Axle for a plastic hose sheave at the top of a forklift mast. Sizes run from the middle of the sheave, along its axis.

- Sheave: acetal, 56 wide, bore 30.2; it turns on this part.
- Two fixed lugs carry it, each from 28.5 to 40.5 on its side, with 30.5 mm holes.
- On one side the end of another axle stands 53 away, in line. This part must go in and come out from the other side.
- Load: the weight and drag of three hoses and a cable, a few hundred newtons. The sheave turns slowly, a few times an hour.
- The place is hard to reach, so nothing may work loose, and a fitter should need only hand tools.
- 200 a year, indoors.

The bores settle the diameter. At 29.95 mm the pin has 0.25 mm of play in the sheave, which turns dry on it. Strength hardly matters: 500 N in the middle of a 69 mm span bends it with 8.6 N m, about 3 MPa. It is turned from 42CrMo4 and blackened.

A head would do on one side, but a snap ring at each end keeps the pin a plain bar and lets it be driven out in the free direction. The grooves are 28.6 mm in diameter and 1.6 mm wide, for standard 30 mm rings. They lie 81.6 mm apart, over lugs that measure 81 mm outside, so the rings don't bind.

The pin is 91.6 mm long. That leaves 3.4 mm of steel outside each groove and about 7 mm to the neighbouring axle. Both ends are chamfered 1 mm to find the holes.

The part in CadQuery (millimetres):

```python
"""Hose sheave pin."""

import cadquery as cq

SIDES = (1, -1)
CLIP_GROOVE = 1.6
CLIP_SEAT = {30: 28.6, 35: 33}
SHEAVE_PIN_D = 30
HOSE_SHEAVE_W = 56
LUG_T = 12
HOSE_LUG_X = HOSE_SHEAVE_W / 2 + 0.5 + LUG_T / 2


def grooved_pin(d, between, play=0.05):
    """A pin with a snap ring groove on each side of a width."""
    pin = cq.Workplane("XY").cylinder(between + 10, (d - play) / 2).faces("|Z").edges().chamfer(1)
    for side in SIDES:
        groove = (
            cq.Workplane("XY")
            .workplane(offset=side * between / 2)
            .circle(d / 2)
            .circle(CLIP_SEAT[d] / 2)
            .extrude(side * CLIP_GROOVE)
        )
        pin = pin.cut(groove)
    return pin


HOSE_GRIP = 2 * HOSE_LUG_X + LUG_T + 0.6

result = grooved_pin(SHEAVE_PIN_D, HOSE_GRIP)
```
